- The face that a packing robot's gripper is screwed to; it also clamps the spindle's bearings. 60 a year.
- Datum: the lower face of the lower inner ring, 50 mm bore. Heights are below it.
- The 50.01 spindle ends 4 below. In its end, on a 33 circle: five M6 threads at 60° steps, and in the sixth place a 6 mm dowel standing 8 out. Its bore is 14.
- Housing: 72 mm bore down to 3 below, then a 129 mm opening, down to 11 below.
- Tool: ISO 9409-1-100-6-M8, with a 63 H7 recess, 6 deep and wholly free, and an 8 H7 pin hole. It hangs on six M8 screws driven from above, heads 14 × 4.4.
- Loads: 1030 N pull, 120 N m twist.

One piece has to carry the tool and preload the bearings. I turn it from 7075-T6, since the M6 heads bear hard on only 6 mm of metal.

A 58 mm collar presses on the inner ring. The 50.04 socket around the spindle's end is 4.5 deep, half a millimetre more than the spindle enters, so the screws always pull on the bearings. At 9 N m each M6 gives about 7.5 kN. Friction then holds 5 × 7.5 kN × 0.15 × 27 mm = 150 N m, above the 120 asked.

The heads are sunk 6.5 under the recess's floor, so the tool's full 6 mm stay free. The dowel slides into a 6.1 hole.

The disc is 125 across and 15 thick, with 2 mm round it in the opening. Its back lies 8 below the datum, which leaves 5 for the M8 heads.

The model, in FreeCAD:

```python
"""Tool flange. z points up along its axis; the datum, the lower inner ring's lower face, is at z = -31."""

import FreeCAD as App
import Part
from FreeCAD import Vector
from math import cos, radians, sin

CLEAR = {4: 4.5, 5: 5.5, 6: 6.6, 8: 9, 10: 11, 12: 13.5}
COUNTERBORE = {6: 11, 10: 17.5, 12: 20}
LEAD = 0.8
PIN_SLIP = 6.1
REGISTER_PLAY = 0.04
SPINDLE_BEARING = (50, 80, 16)  # 7010, a back-to-back pair
ABUTMENT_D = 58
BEARING_TOP = 11
SPACER_L = 10
SHOULDER_D = 72
TOOL_D, TOOL_T, TOOL_Z, TOOL_PCD, TOOL_RECESS, TOOL_RECESS_DEEP, TOOL_PIN = 125, 15, -54, 100, 63, 6, 8
TOOL_AT = range(15, 375, 60)
FLANGE_SINK = 6.5  # the flange's own screws lie under the floor of the recess
SPINDLE_PCD, SPINDLE_AT, SPINDLE_BORE, SPINDLE_PILOT = 33, range(60, 360, 60), 14, 4  # M6
BEARING_BOTTOM = BEARING_TOP - 2 * SPINDLE_BEARING[2] - SPACER_L


def polar(r, angle):
    return r * cos(radians(angle)), r * sin(radians(angle))


def circle_of(pcd, angles):
    return [polar(pcd / 2, a) for a in angles]


def at_height(z, points):
    return [Vector(x, y, z) for x, y in points]


def section(*corners):
    """Half section (radius, z) of a round piece."""
    points = [Vector(r, 0, z) for r, z in corners]
    return Part.Face(Part.makePolygon(points + points[:1]))


def holes(d, depth, points):
    """Cylinders that go down from the points."""
    return [Part.makeCylinder(d / 2, depth, p - Vector(0, 0, depth)) for p in points]


TOOL_PIN_AT = polar(TOOL_PCD / 2, TOOL_AT[0] + 30)
FLANGE_FLOOR = BEARING_BOTTOM - SPINDLE_PILOT - 0.5  # clear of the spindle's end, so that the screws preload the bearings


def flange_section():
    back, pilot, recess = TOOL_Z + TOOL_T, (SPINDLE_BEARING[0] + REGISTER_PLAY) / 2, TOOL_RECESS / 2
    return [(SPINDLE_BORE / 2, TOOL_Z + TOOL_RECESS_DEEP), (recess, TOOL_Z + TOOL_RECESS_DEEP), (recess, TOOL_Z + LEAD), (recess + LEAD, TOOL_Z), (TOOL_D / 2 - LEAD, TOOL_Z), (TOOL_D / 2, TOOL_Z + LEAD),
            (TOOL_D / 2, back), (SHOULDER_D / 2 - 1, back), (SHOULDER_D / 2 - 1, BEARING_BOTTOM - 2), (ABUTMENT_D / 2, BEARING_BOTTOM - 2), (ABUTMENT_D / 2, BEARING_BOTTOM),
            (pilot + 0.5, BEARING_BOTTOM), (pilot, BEARING_BOTTOM - 0.5), (pilot, FLANGE_FLOOR), (SPINDLE_BORE / 2, FLANGE_FLOOR)]


FLANGE_SCREW_Z = TOOL_Z + TOOL_RECESS_DEEP + FLANGE_SINK

flange = section(*flange_section()).revolve(Vector(0, 0, 0), Vector(0, 0, 1), 360)
# six M8 and the 8 H7 pin hole
flange = flange.cut(holes(TOOL_PIN, TOOL_T, at_height(TOOL_Z + TOOL_T, circle_of(TOOL_PCD, TOOL_AT) + [TOOL_PIN_AT])))
flange = flange.cut(holes(CLEAR[6], TOOL_T, at_height(FLANGE_FLOOR, circle_of(SPINDLE_PCD, SPINDLE_AT))))
flange = flange.cut(holes(COUNTERBORE[6], FLANGE_SINK, at_height(FLANGE_SCREW_Z, circle_of(SPINDLE_PCD, SPINDLE_AT))))
flange = flange.cut(holes(PIN_SLIP, TOOL_T, [Vector(SPINDLE_PCD / 2, 0, FLANGE_FLOOR)]))

result = flange
Part.show(result)
```
